The male contact of a 30 A solar connector joins a stranded cable to a sprung socket. All distances are from its tip.

- Present a 4.0 mm round pin that enters the socket by 5.5 mm; nine spring leaves bear on it about 3 mm from the tip.
- Pass a 4.2 mm hole and stop on a cone that widens from 4.2 at 14.3 mm to a 5.4 mm guide.
- Lock against nine spring pawls, each 1.6 mm wide, whose ends stand 20.8 mm from the tip at radius 2.65. They can spread to radius 3.3. The contact may arrive at any rotation.
- Hold a 50 N cable pull.
- Take class 5 conductors of 2.5 to 6 mm², fixed by a hand crimp tool with a nest for a barrel 4.0 mm across.
- End within 42 mm.
- Work at up to 120 °C.
- 1,000,000 a year.

Tinned ETP copper strip, 0.4 mm thick, gives the conductivity and an open crimp that folds onto either conductor size. A progressive die cuts and forms it, and a closing tool then rounds the pin and raises the barbs.

The pin tube has π × 3.6 × 0.4 = 4.5 mm² of copper. The tightest section is the neck before the crimp: 8.4 × 0.4 = 3.4 mm², or 8.9 A/mm² at 30 A, and only 2.4 mm long.

The tip is rounded 1 mm, so the leaves ride up gently and then bear on the full diameter. A shoulder from 14.6 to 15.7 mm widens the pin to a 5.3 mm body and takes the push.

Six barbs rise 0.35 mm over 2 mm and end steeply at 20.8 mm. The gaps between them are at most 1.45 mm, so no pawl can slip through. The crimp is 5.4 mm long, with four ribs on each wing to bite the strands. Overall length is 31.2 mm.

The part in CadQuery (millimetres):

```python
"""Pin contact."""

from math import cos, radians, sin
import cadquery as cq

STRIP = 0.4
SEAM = 0.05
CONTACT_D = 5.3
PIN_D = 4
PIN_L = 31.2
SHOULDER_X, SHOULDER_L, TIP_R, TIP_HOLE = 14.6, 1.1, 1, 1.6
CRIMP_D, CRIMP_L, CRIMP_GIRTH, WING_ANGLE = 4, 5.4, 12.6, 88
CRIMP_NECK_L, NECK_CONE_L, NECK_GIRTH = 2.4, 1, 8.4
CRIMP_RIBS, CRIMP_RIB_PITCH, RIB_DROP, CRIMP_RIB = 4, 1.3, 1.5, (0.5, 1.4, 0.08)  # on the flat of the wings only
BARB_BACK = 10.4
PIN_BARB_X = PIN_L - BARB_BACK
BARBS = dict(count=6, reach=2, rise=0.35, arc=32)


def trough(x, d, girth):
    """The section at x of a U of strip, d across its floor."""
    a = radians(WING_ANGLE)
    wing = (girth - a * (d - STRIP)) / 2
    outer, inner = d / 2, d / 2 - STRIP
    (oy, oz), (iy, iz) = [(r * sin(a), -r * cos(a)) for r in (outer, inner)]
    wy, wz = wing * cos(a), wing * sin(a)
    return (
        cq.Workplane("YZ", origin=(x, 0, 0))
        .moveTo(-oy - wy, oz + wz)
        .lineTo(-oy, oz)
        .threePointArc((0, -outer), (oy, oz))
        .lineTo(oy + wy, oz + wz)
        .lineTo(iy + wy, iz + wz)
        .lineTo(iy, iz)
        .threePointArc((0, -inner), (-iy, iz))
        .lineTo(-iy - wy, iz + wz)
        .close()
    )


def crimp_barrel(length, tube_d, d):
    """The end of a contact: a U that necks down from the tube, and the open barrel with its ribbed wings."""
    crimp, (rib_w, rib_l, rib_h) = length - CRIMP_L, CRIMP_RIB
    neck, wing = crimp - CRIMP_NECK_L, (CRIMP_GIRTH - radians(WING_ANGLE) * (d - STRIP)) / 2
    sections = [
        trough(x, across, NECK_GIRTH).val()
        for x, across in ((neck, tube_d), (neck + NECK_CONE_L, d), (crimp, d))
    ]
    part = cq.Workplane(obj=cq.Solid.makeLoft(sections, True))
    part = part.union(trough(crimp, d, CRIMP_GIRTH).extrude(CRIMP_L))
    for side in (1, -1):
        ribs = (
            cq.Workplane("XY", origin=(crimp + CRIMP_L / 2, side * (wing - RIB_DROP), -d / 2))
            .rarray(CRIMP_RIB_PITCH, 1, CRIMP_RIBS, 1)
            .rect(rib_w + 2 * rib_h, rib_l + 2 * rib_h)
            .extrude(rib_h, taper=45)
        )
        raised = ribs.translate((0, 0, STRIP)).rotate((0, 0, 0), (1, 0, 0), side * WING_ANGLE)
        pressed = ribs.rotate((0, 0, 0), (1, 0, 0), side * WING_ANGLE)
        part = part.union(raised).cut(pressed)
    return part


def contact(length, start, front, crimp_d=CRIMP_D):
    """A tube closed from strip, its seam upward, with this section at its front and the crimp barrel behind."""
    tube_l = length - CRIMP_L - CRIMP_NECK_L
    tube = (
        cq.Workplane("YZ", origin=(start, 0, 0))
        .circle(CONTACT_D / 2)
        .circle(CONTACT_D / 2 - STRIP)
        .extrude(tube_l - start)
    )
    seam = cq.Workplane("XY").box(tube_l, SEAM, CONTACT_D, centered=(False, True, False))
    return (
        front.revolve(360, (0, 0, 0), (1, 0, 0))
        .union(tube)
        .cut(seam)
        .union(crimp_barrel(length, CONTACT_D, crimp_d))
    )


def staked(tube, x, count, reach, rise, arc):
    """A contact with ramps pressed out of its wall; their steep ends stand at x."""
    middle, half = (CONTACT_D - STRIP) / 2, STRIP / 2

    def ramps(r, end, span):
        ramp = (
            cq.Workplane("XY")
            .polyline([(x - reach, r), (end, r + rise), (end, r - half), (x - reach, r - half)])
            .close()
            .revolve(span, (0, 0, 0), (1, 0, 0))
        )
        return [
            ramp.rotate((0, 0, 0), (1, 0, 0), 90 - span / 2 + (180 + 360 * k) / count)
            for k in range(count)
        ]

    for ramp in ramps(middle + half, x, arc):
        tube = tube.union(ramp)
    for ramp in ramps(middle - half, x - half, 0.75 * arc):
        tube = tube.cut(ramp)
    return tube


r, body = PIN_D / 2, SHOULDER_X + SHOULDER_L
front = (
    cq.Workplane("XY")
    .moveTo(0, TIP_HOLE / 2)
    .lineTo(STRIP, TIP_HOLE / 2)
    .lineTo(STRIP, r - TIP_R)
    .tangentArcPoint((TIP_R - STRIP, TIP_R - STRIP))
    .lineTo(SHOULDER_X, r - STRIP)
    .lineTo(body, CONTACT_D / 2 - STRIP)
    .lineTo(body, CONTACT_D / 2)
    .lineTo(SHOULDER_X, r)
    .lineTo(TIP_R, r)
    .tangentArcPoint((-TIP_R, -TIP_R))
    .close()
)

result = staked(contact(PIN_L, body, front), PIN_BARB_X, **BARBS)
```
